- Needed: 200,000 a year of the charging-side half of an arch that stands over a rolling 50 mm wheel in a pet toy.
- Datum: wheel centre, z outward on this side, y up, mm.
- Seam at z = 0: a 2 x 10 pin at y 28.3, half in here. The other half's eyelet foot, 9.2 wide, crosses the seam by 1.4.
- Light ring: bore 26, floor z 18.5; two bosses 3.6 across at (±7.4, 0), tops at z 22.3, for 1.7 x 6 screws.
- Board: 22 across, top at z 20.8, to be held down. It carries a USB-C socket, 8.94 x 3.26, centred, top at z 25.8, and a lamp at (2.2, −4.4) that must show. Its holes: 3.8 across round the two bosses, and 2.2 across at (0, 5.2), free for a peg.
- Soft cover: 20.6 across, seat z 24.7; strap 8 x 1.8 at y 6.7 to 8.5, to be anchored by its foot, which lies on the board in to y 2.4 and has a 2 mm hole at y 5.2; latches 6.5 long at 230° and 310°, catching at z 23.85; fingernail tab at the bottom, 4.6 wide, out to y −11.6.
- Loads: its share of a 50 N tug on the arch, plug leverage, drops.

The socket is the piece most easily broken, so the yoke shields it. A deck 1.3 mm thick closes the cheek, and from it a guard with 1.1 mm walls rises to z 26.1, 0.3 mm above the socket. A knock meets the guard first, and a socket levered by its plug leans on it after 0.05 mm. Three ribs tie the guard to the cheek's ledge.

Two screws through the deck do three jobs. They hold this half to the light ring, press the board down through 5.6 mm sleeves, and clamp the cover's strap in the 1.5 mm between deck and board. A 2 mm peg through the strap stops it pulling out. Windows take the latches, a hole shows the lamp, and a scoop lets a fingernail under the tab.

It is injection moulded in ABS and drawn along the axle. The arch is a ribbed skin with a boss for the crown pin, and a notch at the seam clears the eyelet's foot by 0.05 mm. A skirt centres the cheek in the light ring.

The part in CadQuery (millimetres):

```python
"""Port yoke. A deck closes the cheek. Its guard stands round the USB socket and above its rim, and takes the plug's leverage and a knock on the cover"""

import math
import cadquery as cq

draft = 1
rib_draft = 0.6
rib = 1.0
lead_in = 0.3
play = 0.05
wheel_d = 50
trunnion_z = 17.4
screw_clear = 1.9
boss_d = 3.6
board_t = 0.8
cheek_board_z = 20
usb_shell = (8.94, 3.26)  # USB Type-C receptacle
usb_corner_r = 1.4
lamp_at = (2.2, -4.4)
lamp_hole_d = 1.8
light_inner_d = 26
light_floor = 1.1
yoke_screw_x = 7.4
yoke_boss_z = 22.3
yoke_rows = [(0, 21, 31.6), (5.6, 20.9, 31.2), (11.2, 20.6, 29.7), (16.2, 20, 27), (20, 18.8, 23.3), (22.6, 16.5, 19.1), (24.4, 13.6, 14.7), (25.7, 10.2, 10.3), (26.6, 6.6, 5.8)]
yoke_inside = 0.955
yoke_edge_r = 0.6
cheek_d = 31.8
cheek_flare = 27
band_neck_w = 14.6
band_top_w = 14
band_top_y = 33
band_blend = 20
band_rib_end_z = 21.05
cheek_teeth = 13
cheek_tooth_pitch = 20
cheek_tooth_w = 1.8
cheek_tooth_drop = 0.35
band_rib_x = 5.2
band_rib_r = 26.5
band_rib_gap = 0.2
band_rib_blend = 6
crown_pin_len = 10
crown_pin_y = 28.3
crown_hole_d = 1.95
crown_boss_d = 4
crown_boss_len = 16
skirt_z = 19.6
skirt_feet = 4
skirt_foot_w = 4
ledge_d = 18.8
ledge_z = 23.6
ledge_t = 1.1
sleeve_d = 5.6
guard_z = 26.1
guard_t = 1.1
scoop_w = 5.2
scoop_y = -10.3
scoop_floor_y = -14.4
eyelet_y = 34
eyelet_d = 9.2
eyelet_t = 2.8
cap_d = 20.6
cap_dome_r = 27.8
cap_lip_t = 1.6
latch_angles = (230, 310)
latch_len = 6.5
latch_bead = 0.9
latch_z = 23.9
latch_room = 1
strap_w = 8
strap_t = 1.8
strap_y = 6.7
strap_peg_y = 5.2
strap_peg_d = 2
light_floor_z = trunnion_z + light_floor
cheek_top_z = cheek_board_z + board_t
cap_seat_z = ledge_z + ledge_t
skirt_r = light_inner_d / 2 - 2 * play
neck_r = ledge_d / 2 - play
yoke_screws = [(s * yoke_screw_x, 0) for s in (1, -1)]


def polar(r, angle):
    return r * math.cos(math.radians(angle)), r * math.sin(math.radians(angle))


def lean(height, angle=draft):
    """What the draft takes off over a height."""
    return height * math.tan(math.radians(angle))


def level(z):
    return cq.Workplane("XY", origin=(0, 0, z))


def rounded(width, height, r):
    """A rectangle with rounded corners."""
    return cq.Sketch().rect(width, height).vertices().fillet(r)


def drafted(outline, start, end, angle=draft):
    """An outline at height start, which narrows by the draft toward height end."""
    body = outline.extrude(abs(end - start), taper=angle)
    if end < start:
        body = body.mirror("XY")
    return body.translate((0, 0, start))


def ring_sector(profile, width, r):
    """A profile turned about Z over a width at radius r, centred on +X."""
    arc = math.degrees(width / r)
    sector = cq.Workplane("XZ").polyline(profile).close().revolve(arc, (0, 0, 0), (0, 1, 0))
    return sector.rotate((0, 0, 0), (0, 0, 1), -arc / 2)


def yoke_body(size=1.0):
    """The egg-shaped body that the yoke's skin lies on; a smaller size gives the skin's inside."""
    sections = [
        cq.Wire.makeEllipse(
            size * (top + half) / 2,
            size * half,
            cq.Vector(0, size * (top - half) / 2, size * z),
            cq.Vector(0, 0, 1),
            cq.Vector(1, 0, 0),
            rotation_angle=-90,
        )
        for z, half, top in [(-z, half, top) for z, half, top in yoke_rows[3:0:-1]] + yoke_rows
    ]
    return cq.Workplane(obj=cq.Solid.makeLoft(sections))


def yoke_outline():
    """Band and toothed cheek as seen along the axle."""
    tip = cheek_d / 2
    half = math.degrees(cheek_tooth_w / cheek_d)
    x, y = polar(tip - cheek_tooth_drop, half - 90)
    bottom = cq.Edge.makeThreePointArc(cq.Vector(-x, y, 0), cq.Vector(0, -tip, 0), cq.Vector(x, y, 0))
    side = []
    edge = bottom
    for k in range(1, cheek_teeth // 2 + 1):
        for flank in (-half, half):
            end = cq.Vector(*polar(tip - cheek_tooth_drop, k * cheek_tooth_pitch + flank - 90), 0)
            edge = cq.Edge.makeTangentArc(edge.endPoint(), edge.tangentAt(1), end)
            side.append(edge)
    # Hollow between the last tooth and the flare
    start, along = edge.endPoint(), edge.tangentAt(1)
    a, b = math.atan2(along.y, along.x), math.radians(90 + cheek_flare)
    foot = start + cq.Vector(math.sin(a) - math.sin(b), math.cos(b) - math.cos(a), 0) * cheek_tooth_w
    side.append(cq.Edge.makeTangentArc(start, along, foot))
    # Flare and band, with a blend at the neck
    neck = cq.Vector(band_neck_w / 2, foot.y + (foot.x - band_neck_w / 2) / math.tan(math.radians(cheek_flare)), 0)
    corner = cq.Vector(band_top_w / 2, band_top_y, 0)
    flare, band = (neck - foot).normalized(), (corner - neck).normalized()
    setback = band_blend * math.tan(flare.getAngle(band) / 2)
    blend_start, blend_end = neck - flare * setback, neck + band * setback
    side += [
        cq.Edge.makeLine(foot, blend_start),
        cq.Edge.makeTangentArc(blend_start, flare, blend_end),
        cq.Edge.makeLine(blend_end, corner),
    ]
    top = cq.Edge.makeLine(corner, cq.Vector(-band_top_w / 2, band_top_y, 0))
    other_side = [e.mirror("YZ") for e in reversed(side)]
    return cq.Workplane().add(cq.Wire.assembleEdges([bottom, *side, top, *other_side])).toPending()


def cap_seat():
    """The recess of the soft cover and the opening under it."""
    return (
        cq.Workplane("XZ")
        .polyline([(0, ledge_z), (ledge_d / 2, ledge_z), (ledge_d / 2, cap_seat_z - lead_in), (ledge_d / 2 + lead_in, cap_seat_z), (cap_d / 2 + play, cap_seat_z),
                   (cap_d / 2 + 2 * play, cap_dome_r), (0, cap_dome_r)])
        .close()
        .revolve(360, (0, 0, 0), (0, 1, 0))
    )


def yoke_half():
    """What both halves share. The seam lies at Z = 0."""
    ribs = (
        cq.Workplane()
        .pushPoints([(x, y + band_top_y / 2) for x, y in ((band_rib_x, skirt_r - 2), (0, skirt_r - rib / 2), (-band_rib_x, skirt_r - 2))])
        .rect(rib + 2 * lean(cap_seat_z, rib_draft), band_top_y)
    )
    boss_w = crown_boss_d + 2 * lean(crown_boss_len)
    boss = cq.Workplane().center(0, crown_pin_y + band_top_w / 2).slot2D(band_top_w + boss_w, boss_w, 90)
    feet = (
        cq.Sketch()
        .parray(skirt_r, 180 / skirt_feet, 360, skirt_feet)
        .rect(skirt_foot_w, skirt_foot_w)
        .reset()
        .circle(skirt_r, mode="i")
        .circle(skirt_r - rib, mode="s")
    )
    # Set-back ribs under the band's edges, and one between them; they gape at the seam, so that the skin closes
    wheel_room = (
        cq.Sketch()
        .circle(band_rib_r)
        .rect(wheel_d * 2, 2 * band_rib_end_z, mode="i")
        .vertices(">Y or <Y")
        .fillet(band_rib_blend)
    )
    inside = drafted(ribs, cap_seat_z, band_rib_gap / 2, rib_draft).cut(
        cq.Workplane("YZ").placeSketch(wheel_room).extrude(cheek_d, both=True)
    )
    # Boss of the crown pin
    inside = inside.union(drafted(boss, crown_boss_len, 0))
    # Skirt that enters the light ring, and the ledge of the soft cover
    skirt = (
        cq.Workplane("XZ")
        .polyline([(skirt_r - rib, skirt_z), (skirt_r, skirt_z), (skirt_r + lean(cap_dome_r - skirt_z), cap_dome_r),
                   (ledge_d / 2 - 0.5, cap_dome_r), (ledge_d / 2 - 0.5, ledge_z), (skirt_r - rib - lean(ledge_z - skirt_z), ledge_z)])
        .close()
        .revolve(360, (0, 0, 0), (0, 1, 0))
    )
    inside = inside.union(skirt).intersect(yoke_body((1 + yoke_inside) / 2))

    half = yoke_outline().extrude(cap_dome_r, taper=rib_draft).intersect(yoke_body())
    skin = max(half.faces("%BSPLINE").vals(), key=lambda f: f.Area())
    half = half.newObject([e for e in skin.outerWire().Edges() if e.Center().z > play]).fillet(yoke_edge_r)
    half = half.cut(yoke_body(yoke_inside)).union(inside).cut(cap_seat())
    # Feet that take a squeeze of the cheek to the light ring's floor; the light passes between them
    half = half.union(drafted(cq.Workplane().placeSketch(feet), skirt_z, light_floor_z + 2 * play))
    pin_hole = (
        cq.Workplane("XZ", origin=(0, crown_pin_y, 0))
        .polyline([(0, 0), (crown_hole_d / 2 + 0.2, 0), (crown_hole_d / 2, 0.2), (crown_hole_d / 2, crown_pin_len / 2 + 0.2), (0, crown_pin_len / 2 + 0.2)])
        .close()
        .revolve(360, (0, 0, 0), (0, 1, 0))
    )
    return half.cut(pin_hole)


def seam_sketch(size):
    """The section of the yoke's body at the seam."""
    _, half, top = yoke_rows[0]
    return cq.Workplane().center(0, size * (top - half) / 2).ellipse(size * half, size * (top + half) / 2)


def eyelet_notch():
    """The room that the foot of the other half's eyelet takes in this half's skin."""
    depth = eyelet_t / 2 + play
    return (
        cq.Workplane()
        .center(0, eyelet_y)
        .rect(eyelet_d + 2 * play, 3 * eyelet_d)
        .extrude(depth)
        .cut(seam_sketch(yoke_inside - 0.003).extrude(depth))
    )


def nail_scoop():
    """The channel that lets a fingernail under the port cover's tab."""
    upper, lower = [
        drafted(
            cq.Workplane().center(0, start_y - cheek_d / 2).rect(scoop_w + 2 * lean(cap_dome_r - ledge_z), cheek_d),
            cap_dome_r,
            floor_z,
        )
        for start_y, floor_z in ((-ledge_d / 2, cap_seat_z), (scoop_y, ledge_z))
    ]
    return upper.union(lower)


bore = [size + 2 * play for size in usb_shell]
near, far = neck_r - cap_lip_t - latch_room, neck_r + latch_bead + lead_in
window = ring_sector([(near, yoke_boss_z), (far, yoke_boss_z), (far, latch_z), (near, latch_z)], latch_len + 2 * lead_in, neck_r)
guard = cq.Workplane().placeSketch(rounded(bore[0] + 2 * guard_t, bore[1] + 2 * guard_t, usb_corner_r + guard_t))
mouth = cq.Workplane().placeSketch(rounded(bore[0] + 2 * lead_in, bore[1] + 2 * lead_in, usb_corner_r + lead_in))

yoke = yoke_half().cut(eyelet_notch())
# Deck, and the floor of the scoop
deck_t = ledge_z - yoke_boss_z
scoop_floor = (
    level(yoke_boss_z)
    .center(0, scoop_floor_y / 2)
    .rect(scoop_w + 2 * rib, -scoop_floor_y)
    .extrude(deck_t)
    .intersect(level(yoke_boss_z).circle(-scoop_floor_y).extrude(deck_t))
)
deck = level(yoke_boss_z).circle(skirt_r - rib / 2).extrude(deck_t).union(scoop_floor)
yoke = yoke.union(deck).cut(nail_scoop())
# Guard, with three ribs to the ledge
yoke = yoke.union(drafted(guard, ledge_z, guard_z))
rib_x = strap_w / 2 + rib / 2 + 2 * play
guard_ribs = (
    cq.Sketch()
    .push([(0, -ledge_d / 2), (rib_x, ledge_d / 2), (-rib_x, ledge_d / 2)])
    .rect(rib, ledge_d)
    .reset()
    .circle(ledge_d / 2 + lead_in, mode="i")
)
yoke = yoke.union(level(ledge_z).placeSketch(guard_ribs).extrude(ledge_t - lead_in - play))
# Sleeves of the two screws, which hold the board down, and the peg that goes through the strap into the board
sleeves = (
    level(cheek_top_z)
    .pushPoints(yoke_screws)
    .circle(sleeve_d / 2)
    .circle(boss_d / 2 + play)
    .extrude(yoke_boss_z - cheek_top_z)
)
peg = (
    level(cheek_board_z)
    .center(0, strap_peg_y)
    .circle(strap_peg_d / 2)
    .extrude(yoke_boss_z - cheek_board_z)
    .faces("<Z")
    .chamfer(lead_in)
)
yoke = yoke.union(sleeves).union(peg)
# Openings for socket, screws, charging lamp, strap and latches
opening_h = guard_z - yoke_boss_z
yoke = (
    yoke.cut(level(yoke_boss_z).placeSketch(rounded(*bore, usb_corner_r + play)).extrude(opening_h))
    .cut(level(yoke_boss_z).pushPoints(yoke_screws).circle(screw_clear / 2).extrude(opening_h))
    .cut(level(yoke_boss_z).pushPoints([lamp_at]).circle(lamp_hole_d / 2).extrude(opening_h))
    .cut(drafted(mouth, yoke_boss_z, yoke_boss_z + 2 * lead_in, 45))
    .cut(
        level(yoke_boss_z)
        .center(0, strap_y + strap_t / 2)
        .rect(strap_w + 2 * play, strap_t + 2 * play)
        .extrude(ledge_z - yoke_boss_z)
    )
)
for angle in latch_angles:
    yoke = yoke.cut(window.rotate((0, 0, 0), (0, 0, 1), angle))

result = yoke
```
